- Joins the guide beam of a gripper's head to the tilt lever above it, with a sensor valve in between.
- Datum: the beam's top face and middle. The beam is steel, 30 mm wide and 162 mm long, with its long edges rounded by 2 mm.
- The lever is a 10 mm steel plate across the middle. It stands on this part 57 mm above the beam and is fixed for good, as is the beam.
- The valve and its plunger stand over the beam's middle, up to 46 mm high. The valve is 50 mm long and reaches 42 mm to one side. It comes in from behind, 42 mm further to the other side, and is then slid across into place, in front of the steel bracket that holds it. The bracket is 3 mm thick and 22 mm wide, and is fixed for good under this part's top, 7.5 to 10.5 mm behind the middle.
- Load: 600 N of hanging weight, plus 68 N m from the lever about the beam's long axis if the head is held fast.
- 20 a year, painted, in acid mist.

The load has to pass round the valve, so this is an arch: a top on two legs, 128 mm long. Inside it is 112 mm wide, which leaves 6 mm beside the valve as it comes in, and 49 mm high, which leaves 3 mm over it.

Twisting decides the section. Each half of the top takes 34 N m; in 25 x 8 mm that is about 80 MPa. The hanging weight adds at most 600 x 120 / 4 = 18 N m, or 67 MPa. S355 carries both together easily.

I mill the channel across a piece of sawn flat bar. Three welded strips would put seams in the two inner corners, where twist and bending meet. In one piece those corners get 4 mm radii instead. The outer edges are rounded by 3 mm. At 25 mm deep it leaves 2.5 mm of beam in front and behind, but the beam's rounded edges take 2 mm of that, which is too much for a sound fillet. So the welds that carry run along the inner and outer faces of each leg, 25 mm each. In 4 mm fillets the 34 N m gives about 58 MPa there.

CAD program (CadQuery, mm):

```python
"""Bridge."""

import cadquery as cq

beam_w = 30
beam_z = 255
beam_top = beam_z + beam_w / 2
bridge_w, bridge_t, bridge_l, bridge_top = 25, 8, 128, 327
bridge_h, bridge_root, bridge_edge = bridge_top - beam_top, 4, 3

inner, under = bridge_l / 2 - bridge_t, bridge_h - bridge_t
opening = (
    cq.Workplane("XY")
    .box(2 * inner, bridge_w, under, centered=(True, True, False))
    .edges("|Y and >Z")
    .fillet(bridge_root)
)

result = (
    cq.Workplane("XY")
    .box(bridge_l, bridge_w, bridge_h, centered=(True, True, False))
    .edges("|Y and >Z")
    .fillet(bridge_edge)
    .cut(opening)
)
```
